Beside each spinning wafer stands a small open pot, over which a water-jet arm parks and drips. Please design the pot's floor.

Take the spindle's axis as x = y = 0 and the floor's upper face as z = 0. A splash cup of 160 mm radius rises past the pot about that axis.

What meets the floor:
- A thin curved shield stands on it, inner radius 164.
- A wall, folded from 1.5 mm stainless sheet with 3 mm outside corners, stands on it and meets the shield at both ends. Its outer faces are x = -50, x = 150, y = 130 and y = 199.
- A 25 mm square stainless post carries it from below at x 100, y 180, with a 10 mm drain bore up its middle.

The pot must hold water; up to 0.2 L/min of ultrapure water falls in. There is no other load than the pot's own weight. Two to a machine, 80 a year.

Shield, wall and post are all joined to this piece and the pot must be tight, so the floor is welded to each of them. It is 304 like them, in the wall's 1.5 mm so that both edges melt alike, and polished after welding.

The outline follows the outer faces of wall and shield, which leaves an open edge to weld from outside. That makes a 200 x 69 mm plate with 3 mm corners, cut away to a 164 mm radius on the spindle's side. The cup, at 160 mm, passes with 4 mm to spare. At its narrowest the floor is still 35 mm deep.

One 10 mm hole lines up with the post's bore and is the only drain. The laser cuts everything in one pass, and nothing is folded.

The floor is flat, with no fall towards the hole. It is simple to make, but a film of water stays behind when the dripping stops.

CAD program (CadQuery, mm):

```python
"""Pot floor. Its upper face, z = 0 in the brief, lies at z = 1220 here."""

import cadquery as cq

SHEET = 1.5
POT_AT = (100, 180)
POT_Z0 = 1220
POT_R = 164

POT_X0, POT_X1, POT_Y0, POT_Y1 = -50, 150, 130, 199

floor = (
    cq.Workplane("XY", origin=(0, 0, POT_Z0 - SHEET))
    .moveTo((POT_X0 + POT_X1) / 2, (POT_Y0 + POT_Y1) / 2)
    .rect(POT_X1 - POT_X0, POT_Y1 - POT_Y0)
    .extrude(SHEET)
    .edges("|Z")
    .fillet(3)
    .moveTo(0, 0)
    .circle(POT_R)
    .moveTo(*POT_AT)
    .circle(10 / 2)
    .cutBlind(SHEET)
)

result = floor
```
